A robot's upper arm is an open tub with a belt and cables inside. This part closes it against chips and fingers, and comes off for service. The datum is the shoulder axis, with x along the arm.

- Arm rim: flat, 122 mm wide, with round ends centred on x −24 and 564.
- The rim has fourteen M4 threads: at x −24, 82, 188, 294, 400 and 506, each at y ±54.5, and on the centre line at x −78.5 and 618.5.
- At the elbow, x 556, a guard 87 mm across stands 2 mm above the rim, and cables turn over it.
- A round cap covers that turn from outside: 102 mm across, 88 mm bore, four M3 threads on a 96 mm circle at 45°. This part carries it.
- No screw head may catch a sleeve or a chip.
- Light weight; 100 a year.

Flush screw heads set the thickness. An M4 countersink is 2.2 mm deep here, so a sheet of 3.04 mm leaves 0.8 mm below it. I use 5052, which is light and takes paint. The laser cuts the outline, and the holes are then drilled and countersunk.

The lid follows the rim exactly, 710 × 122 mm, so no edge stands out. Along the sides the screws are 106 mm apart.

At the elbow an 88 mm hole lets the guard and the cables through, with 0.5 mm round the guard. The cap stands on the ring of sheet round that hole. Its four M3 screws come from inside and are countersunk on the lid's underside, where they lie flat against the arm's contents. Lid and cap therefore come off as one piece, and nobody has to undo the cap to reach the belt.

The model, in CadQuery:

```python
"""Upper arm lid."""

import cadquery as cq

UPPER_ARM = 556
LID = 3.04
METRIC = {2: (0.4, 2.4, 4.4), 2.5: (0.45, 2.9, 5), 3: (0.5, 3.4, 6), 4: (0.7, 4.5, 7.5), 5: (0.8, 5.5, 9), 6: (1, 6.6, 11), 8: (1.25, 9, 14), 10: (1.5, 11, 17)}
SUNK_HEAD = 2.24  # times the thread, ISO 10642

SCREW_INSET = 6.5
ARM_R, ARM_TAIL, ARM_HEAD = 61, 24, 8
ARM_LID_SPOTS = [(x, side * (ARM_R - SCREW_INSET)) for x in range(-ARM_TAIL, 510, 106) for side in (-1, 1)] + [(-ARM_TAIL - ARM_R + SCREW_INSET, 0), (UPPER_ARM + ARM_HEAD + ARM_R - SCREW_INSET, 0)]
CAP_BORE = 88
CAP_CIRCLE = 96

lid = (
    cq.Workplane("XY")
    .center((UPPER_ARM + ARM_HEAD - ARM_TAIL) / 2, 0)
    .slot2D(UPPER_ARM + ARM_TAIL + ARM_HEAD + 2 * ARM_R, 2 * ARM_R)
    .extrude(LID)
    .faces(">Z")
    .workplane(origin=(UPPER_ARM, 0, 0))
    .hole(CAP_BORE)
    .faces(">Z")
    .workplane(origin=(0, 0, 0))
    .pushPoints(ARM_LID_SPOTS)
    .cskHole(METRIC[4][1], SUNK_HEAD * 4, 90)
    .faces("<Z")
    .workplane(origin=(UPPER_ARM, 0, 0))
    .polarArray(CAP_CIRCLE / 2, 45, 360, 4)
    .cskHole(METRIC[3][1], SUNK_HEAD * 3, 90)
)

result = lid
```
